The last block of a sensor chain must stay on the back of a little finger while the fingertip remains bare. The finger there is 17 mm wide and reaches 11.5 mm below the block's sole. From the block's middle, with y toward the fingertip, a pocket 8.2 mm wide takes the holder between y 0 and 2, from 1 to 3 mm above the sole, and opens forward through a mouth 3.2 mm wide in the block's front face at y 3; nothing may reach beyond y 15. It is pulled on over the fingertip, rests on sweaty skin and holds against a pull of up to 3 N along the finger, toward the hand, which the chain exerts as the finger bends. The finger's last joint lies at about y 7.5. Fifty a year are needed.

A closed elastic hoop holds the block without a fastener and slips on over the fingertip. Cut from 2 mm silicone sheet by laser, it starts flat, and the finger bends its two legs down when it is put on.

A head 8 mm wide sits in the pocket, with a 3 mm neck through the mouth. In front of the block a cross bar spreads the pull to two legs, each 2 mm wide and 17 mm apart inside, the finger's width.

The legs turn down from y 8 and end at y 12, which leaves the fingertip free. Below the bend the hoop drops 12.5 mm to its outer edge, which puts its inner edge 11.5 mm under the block's sole: snug, without squeezing. Its lower corners taper inward and are rounded to 4 mm to follow the finger's underside.

At 3 N the neck, with 6 mm², carries 0.5 MPa. The cross bar is weaker: each leg takes 1.5 N, 8 mm out from the neck, and these 12 N mm would put 9 MPa on its section of 2 by 2 mm if it stayed straight. Silicone is too soft for that, and the bar folds into a V. At 45 degrees each half pulls with 2.1 N on 4 mm², or 0.5 MPa, plus some bending at its corners. It should not tear, but the block moves back by about 6 mm, and the sensor stretches that much less.

Friction does not hold the hoop: at 0.5 on damp skin, 3 N would take 6 N of pressure, and the folded bar draws the two legs against the finger with only 1.5 N each. It has to catch on the bent last joint, 2.5 mm behind it. Sliding there brings the block's travel to about 8.5 mm, and the legs, as thin as the bar, lean back and add to it. The sensor loses all of this. Both the catch and the block's travel must be tried with 3 N on a wet, bent finger before fifty are cut.

CAD program (CadQuery, mm):

```python
"""Little end loop, drawn as worn. y = 0 is the block's middle; z = 0 is the sheet's underside, 1 mm above the block's sole."""

import math
import cadquery as cq

FIT = 0.2  # play in the block's pocket; the head is shortened by half of it
SHEET = 2
NECK_W = 3
HEAD_W = 8
HEAD_L = 2
NOTCH_R = 0.4
LOOP_WALL, LOOP_BAR, LOOP_TOP_W, LOOP_BEND_Y, LOOP_TAPER, LOOP_R = 2, 5, 13, 8, 7, 2
LITTLE_LOOP = (21, 12.5)

HEAD_Y = HEAD_L / 2 + FIT / 4


def mirrored(half):
    """A closed outline's points from its right half."""
    return half + [(-x, y) for x, y in reversed(half)]


def loop_halves(width, drop):
    """An end loop's yoke, up to its bend, and the hoop from the bend on."""
    out, inner, leg = width / 2, width / 2 - LOOP_WALL, drop - LOOP_TAPER
    half = [(LOOP_TOP_W / 2, LOOP_BAR - 1), (out, LOOP_BEND_Y - 2), (out, LOOP_BEND_Y), (inner, LOOP_BEND_Y), (inner, LOOP_BEND_Y - 0.5), (LOOP_TOP_W / 2 - 0.5, LOOP_BAR + 1)]
    yoke = (
        cq.Workplane("XY")
        .moveTo(0, HEAD_Y)
        .rect(HEAD_W, HEAD_L - FIT / 2)
        .extrude(SHEET)
        .moveTo(0, (HEAD_Y + LOOP_BAR) / 2)
        .rect(NECK_W, LOOP_BAR - HEAD_Y)
        .extrude(SHEET)
        .polyline(mirrored(half))
        .close()
        .extrude(SHEET)
        .edges("|Z")
        .filter(lambda e: math.isclose(abs(e.Center().x), NECK_W / 2, abs_tol=1e-6))
        .fillet(NOTCH_R)
    )

    # the hoop hangs straight down beyond the bend
    hang = cq.Plane(origin=(0, LOOP_BEND_Y + LOOP_R, -LOOP_R), xDir=(1, 0, 0), normal=(0, 1, 0))
    half = [(inner - LOOP_TAPER + 1, drop - LOOP_WALL), (inner, leg - 1), (inner, 0), (out, 0), (out, leg), (out - LOOP_TAPER, drop)]
    hoop = (
        cq.Workplane(hang)
        .polyline(mirrored(half))
        .close()
        .extrude(SHEET)
        .edges("|Y")
        .filter(lambda e: e.Center().z < -LOOP_R - 1)
        .fillet(4)
    )
    return yoke, hoop


size = LITTLE_LOOP

yoke, hoop = loop_halves(*size)
leg_x = (size[0] - LOOP_WALL) / 2
bend = (
    cq.Workplane("XZ", origin=(0, LOOP_BEND_Y, 0))
    .pushPoints([(-leg_x, SHEET / 2), (leg_x, SHEET / 2)])
    .rect(LOOP_WALL, SHEET)
    .revolve(90, (0, -LOOP_R), (-1, -LOOP_R))
)

result = yoke.union(bend).union(hoop)
```
